A pin is needed to hang a potato ricer's plunger inside its lever, 100,000 times a year. The lever's two walls are 1.21 mm thick and measure 22.4 mm over their outer faces. Between them swings the plunger's stem, with two legs 1.52 mm thick that are 17 mm apart over the outside. Holes in walls and legs will be pierced to suit the pin. It carries 560 N across its axis, shared by both sides, and must never work loose. Fitting it must not squeeze the walls together, or the stem would bind. Food, fruit acid and dishwasher water reach it, and hands touch its ends.

The pin must be permanent without clamping, so I choose a shoulder rivet. Its 5 mm shank runs 21.19 mm, from the outside of one wall to the inside of the other. There it steps down to a 4 mm tail through the second wall. The shoulder takes the setting force, and the walls keep their distance.

The tail is hollow, with a 3.1 mm bore, so its thin wall rolls over easily into a 5.8 mm collar. The other end has a 7.5 mm head, 1.5 mm high. Both ends are rounded for the hand.

Each side carries 280 N, with 2.9 mm between the middles of leg and wall. That bends the shank with 0.8 N m, about 65 MPa, which 304 stainless steel carries easily. Cold heading from wire forms head, shoulder and hollow tail without cutting, which suits the quantity.

The model, in OpenSCAD:

```openscad
// Plunger rivet.

$fn = 96;

LEVER_T = 1.21;
ROLL_D = 5.8;
ROLL_H = 0.8;
TAIL_D = 4;
BORE_D = 3.1;
RIVET_EDGE = 0.6;
HEAD_D = 7.5;
HEAD_H = 1.5;
RIVET_D = 5;
BORE_DEPTH = 1;  // the shoulder keeps the walls from pinching
LEVER_W = 20;
ARCH_H = 1.2;
LEVER_GRIP = LEVER_W + 2 * ARCH_H;
grip = LEVER_GRIP;
wall = LEVER_T;
top = grip + ROLL_H;

// Quarter arc of the edge radius, counterclockwise from angle a
function edge_arc(x, z, a) = [
    for (i = [0 : $fn / 4])
        [x + RIVET_EDGE * cos(a + i * 360 / $fn),
         z + RIVET_EDGE * sin(a + i * 360 / $fn)]
];

module pin() {
    rotate_extrude()
        polygon(concat(
            [[0, -HEAD_H]],
            edge_arc(HEAD_D / 2 - RIVET_EDGE, -HEAD_H + RIVET_EDGE, -90),
            [
                [HEAD_D / 2, 0],
                [RIVET_D / 2, 0],
                [RIVET_D / 2, grip - wall],
                [TAIL_D / 2, grip - wall],
                [TAIL_D / 2, grip],
                [ROLL_D / 2, grip]
            ],
            edge_arc(ROLL_D / 2 - RIVET_EDGE, top - RIVET_EDGE, 0),
            edge_arc(BORE_D / 2 + RIVET_EDGE, top - RIVET_EDGE, 90),
            [
                [BORE_D / 2, grip - BORE_DEPTH],
                [0, grip - BORE_DEPTH]
            ]
        ));
}

pin();
```
